Removable end walls keep 6 m tubes from sliding out of a magazine, and each wall stands on two pairs of steel posts. This part is the foot under one pair: two hollow sections of 80 x 50 mm set side by side, covering 80 mm along the tubes and 100 mm across them. From the pair's centre, the frame's seat offers four M10 threads, 60 mm to each side along the tubes and 35 mm across. A tube pushed endwise may press on the wall with 1,000 N, 920 mm above the foot. The product is used indoors, and 480 feet are required each year.

If one pair of posts takes the whole push, the foot sees 1,000 x 0.92 = 920 Nm. A plate 154 mm long puts its far edge 137 mm from the pulling screws, so the two of them carry 6.7 kN.

That force bends the plate between the screws and the posts' face, 20 mm away: 134 Nm. With 120 mm of width and 10 mm of thickness the modulus is 2,000 mm³, and the stress is 67 MPa in S235.

The 20 mm also leaves about 11 mm between a screw's hexagon and the post for the weld. The plate stands 10 mm beyond the posts across the tubes, so the weld can run all round.

Plain 11 mm holes let the wall be set and lifted off. The plate is laser-cut complete, then welded and painted, with no thread to mask.

The model, in FreeCAD:

```python
"""End pad."""

import FreeCAD as App
import Part
from FreeCAD import Vector

PLATE = 10
CLEAR = {3: 3.4, 4: 4.5, 5: 5.5, 6: 6.6, 8: 9, 10: 11, 12: 13.5, 24: 26}
END_PAD = (154, 120)
END_PAD_BOLTS = (120, 70)
BOTH = (-1, 1)


def square(w, h, x=0, y=0):
    return [(x + i * w / 2, y + j * h / 2) for i in BOTH for j in BOTH]


def plate(w, h, t, d=0, places=()):
    part = Part.makeBox(w, h, t, Vector(-w / 2, -h / 2, 0))
    for x, y in places:
        part = part.cut(Part.makeCylinder(d / 2, t + 2, Vector(x, y, -1)))
    return part


result = plate(*END_PAD, PLATE, CLEAR[10], square(*END_PAD_BOLTS))
Part.show(result)
```
